A plastic drive tray needs a screen behind its front block that lets cooling air through and touches the metal above and below.

Sizes in mm: x from the tray's left side, y back from the block's rear face, z from mid-height.

- Metal surfaces at z ±7.9 to ±8.2; they slide past from rear to front as the tray goes in.
- Block: top and bottom seats at z ±6.9, bevelled 0.9 × 45° along their rear edges, each with lugs 2.2 wide and 0.45 high, ramped at the rear, at x 13.5, 29.5, 45.5 and 61.5, y −2.0 to −1.3. In front of y −4.2 the seats drop to z ±5.9.
- Air opening in the block: 61.2 × 11, centred at x 39.6.
- Side faces at x 2.8 and 73.1; a drive up to 70.1 wide goes between them. M3 screws enter it at y 17.9, z −4.5, and should earth the screen to it.
- Vents 5 across at most.
- Fits by hand, without fasteners of its own. Yearly need: 300,000.

Side faces 70.3 mm apart and a 70.1 mm drive leave 0.1 mm on each side, which sets the sheet: 0.1 mm stainless spring steel 301, stamped in a progressive die.

Five bowed fingers above and five below crest at z ±8.5, so the metal presses them 0.3 to 0.6 mm. Each row is tied together along its front edge, and the tips have room to sink where the seats drop.

Between the fingers of each row are four notches, 8 mm wide, each with a flat clip. The clip's eye, 2.6 × 1.1 mm, drops over a lug, so the shield clicks on from behind.

The cheeks run back past the front screws, with 3.4 mm holes, and are clamped to the drive. They narrow to 11 mm at the bend.

Forty-eight square holes of 3.3 mm at 3.8 mm pitch cover the air opening: about 510 mm² open, with no hole above 4.5 mm from corner to corner.

The part in CadQuery (millimetres):

```python
"""EMI shield. Here y runs back from the tray's front, and the block's rear face lies at y 19.4."""

from math import cos, radians, sin
import cadquery as cq

WIDTH = 76.5
HEIGHT = 15.4
LEFT_IN, RIGHT_IN = 2.6, 73.1  # SFF-8201: the rails' inner faces; with a 0.2 grounding spring on the left one and both cheeks they leave 70.1, the most that a drive is wide
EDGE_R = 0.3
CORNER_R = 0.5
PLAY = 0.2
BLOCK_Y = (6.75, 19.4)
SCREW_Y, SCREW_PITCH, SCREW_Z = 37.3, 76.6, -4.5  # SFF-8201: M3 side holes, 3 above the base of a 15 mm drive
SCREW_HOLES = [(SCREW_Y, SCREW_Z), (SCREW_Y + SCREW_PITCH, SCREW_Z)]
SCREW_CLEAR = 3.4
PLENUM_X = 39.6
GROUND_T = 0.2
SHIELD_T, SHIELD_R, CHEEK_BEND = 0.1, 0.6, 0.9
SHIELD_X = (LEFT_IN + GROUND_T + RIGHT_IN) / 2
SHIELD_W = RIGHT_IN - LEFT_IN - GROUND_T - 2 * (CHEEK_BEND + SHIELD_T)
SHOULDER = [6.2, (58, SHIELD_R), 0.2]
FINGER, FINGER_X, FINGER_STEP = [2.6, (48, 1.5), 3.1], (2.9, SHIELD_X + SHIELD_W / 2), 18.2  # 0.8 proud; the bay presses it 0.3 to 0.6
CLIP, CLIP_W = [(90 - SHOULDER[1][0], SHIELD_R), 2.1], 5.4
NOTCH_W, NOTCH_Y, NOTCH_PITCH, NOTCHES = 8, (14, 19), 16, 4
NOTCH_X = [sum(FINGER_X) / 2 + (i - (NOTCHES - 1) / 2) * NOTCH_PITCH for i in range(NOTCHES)]
LUG_W = 2.2
LUG_Y = (17.4, 18.1)
EYE_W, EYE_Y = LUG_W + 2 * PLAY, (LUG_Y[0] - PLAY, LUG_Y[1] + PLAY)
CHEEK, CHEEK_H, CHEEK_R = [SHIELD_W / 2, (90, CHEEK_BEND), 21.4], 14.4, 1.5
CHEEK_NECK, CHEEK_RELIEF = 11, 0.6
HOLE_W, HOLE_PITCH, HOLES = 3.3, 3.8, (16, 3)  # square vents, 43% of the face


def polar(centre, r, angle):
    return centre[0] + r * cos(radians(angle)), centre[1] + r * sin(radians(angle))


def patch(plane, u, v):
    """Draws a rectangle between two pairs of limits."""
    return plane.moveTo(sum(u) / 2, sum(v) / 2).rect(u[1] - u[0], v[1] - v[0])


def bent(plane, start, heading, steps, t):
    """The section of a strip of thickness t whose middle line leaves start along heading."""
    path, at = [], start
    section = plane.moveTo(*polar(start, t / 2, heading - 90))
    for step in steps:
        if isinstance(step, tuple):
            angle, r = step[0], step[1] + t / 2
            side = 90 if angle > 0 else -90
            centre = polar(at, r, heading + side)
            marks = [(polar(centre, r, heading - side + a), heading + a) for a in (0, angle / 2, angle)]
        else:
            marks = [(at, heading), (polar(at, step, heading), heading)]
        path.append(marks)
        at, heading = marks[-1]

    def trace(section, marks, way):
        points = [polar(p, t / 2, h + way) for p, h in marks]
        return section.threePointArc(*points[1:]) if len(points) == 3 else section.lineTo(*points[1])

    for marks in path:
        section = trace(section, marks, -90)
    section = section.lineTo(*polar(at, t / 2, heading + 90))
    for marks in reversed(path):
        section = trace(section, marks[::-1], 90)
    return section.close()


middle = BLOCK_Y[1] + SHIELD_T / 2

# Five bowed fingers, tied at the front, and a clip in each notch between them
shield = bent(
    cq.Workplane("YZ", origin=(FINGER_X[0], 0, 0)), (middle, 0), 90, SHOULDER + FINGER, SHIELD_T
).extrude(FINGER_X[1] - FINGER_X[0])
shield = shield.cut(
    patch(cq.Workplane("XY"), (0, SHIELD_X - SHIELD_W / 2), (FINGER_STEP, middle + 1)).extrude(HEIGHT)
)
notches = (
    cq.Workplane("XY", origin=(0, 0, SHOULDER[0]))
    .pushPoints([(x, sum(NOTCH_Y) / 2) for x in NOTCH_X])
    .rect(NOTCH_W, NOTCH_Y[1] - NOTCH_Y[0])
    .extrude(4)
    .edges("|Z")
    .fillet(EDGE_R)
)
shield = shield.cut(notches)
for x in NOTCH_X:
    clip = bent(cq.Workplane("YZ", origin=(x - CLIP_W / 2, 0, 0)), (middle, 0), 90, SHOULDER + CLIP, SHIELD_T)
    shield = shield.union(clip.extrude(CLIP_W))
eyes = (
    cq.Workplane("XY", origin=(0, 0, SHOULDER[0]))
    .pushPoints([(x, sum(EYE_Y) / 2) for x in NOTCH_X])
    .rect(EYE_W, EYE_Y[1] - EYE_Y[0])
    .extrude(2)
)
shield = shield.cut(eyes)
shield = shield.union(shield.mirror("XY"))

# Cheeks, which the front screws clamp to the drive
start = BLOCK_Y[1] + SHIELD_T + CHEEK_BEND
outline = (
    patch(cq.Workplane("YZ"), (start + CHEEK_RELIEF, start + CHEEK[2]), (-CHEEK_H / 2, CHEEK_H / 2))
    .extrude(WIDTH)
    .edges("|X")
    .fillet(CHEEK_R)
    .union(patch(cq.Workplane("YZ"), (BLOCK_Y[1], start + 2), (-CHEEK_NECK / 2, CHEEK_NECK / 2)).extrude(WIDTH))
    .cut(cq.Workplane("YZ").moveTo(*SCREW_HOLES[0]).circle(SCREW_CLEAR / 2).extrude(WIDTH))
)
cheek = (
    bent(cq.Workplane("XY", origin=(0, 0, -CHEEK_H / 2)), (SHIELD_X, middle), 0, CHEEK, SHIELD_T)
    .extrude(CHEEK_H)
    .intersect(outline)
)
cheeks = cheek.union(cheek.mirror("YZ", (SHIELD_X, 0, 0)))
shield = shield.union(cheeks)

vents = (
    cq.Workplane("XZ", origin=(PLENUM_X, middle + SHIELD_T, 0))
    .rarray(HOLE_PITCH, HOLE_PITCH, *HOLES)
    .rect(HOLE_W, HOLE_W)
    .extrude(2 * SHIELD_T)
    .edges("|Y")
    .fillet(CORNER_R)
)
result = shield.cut(vents)
```
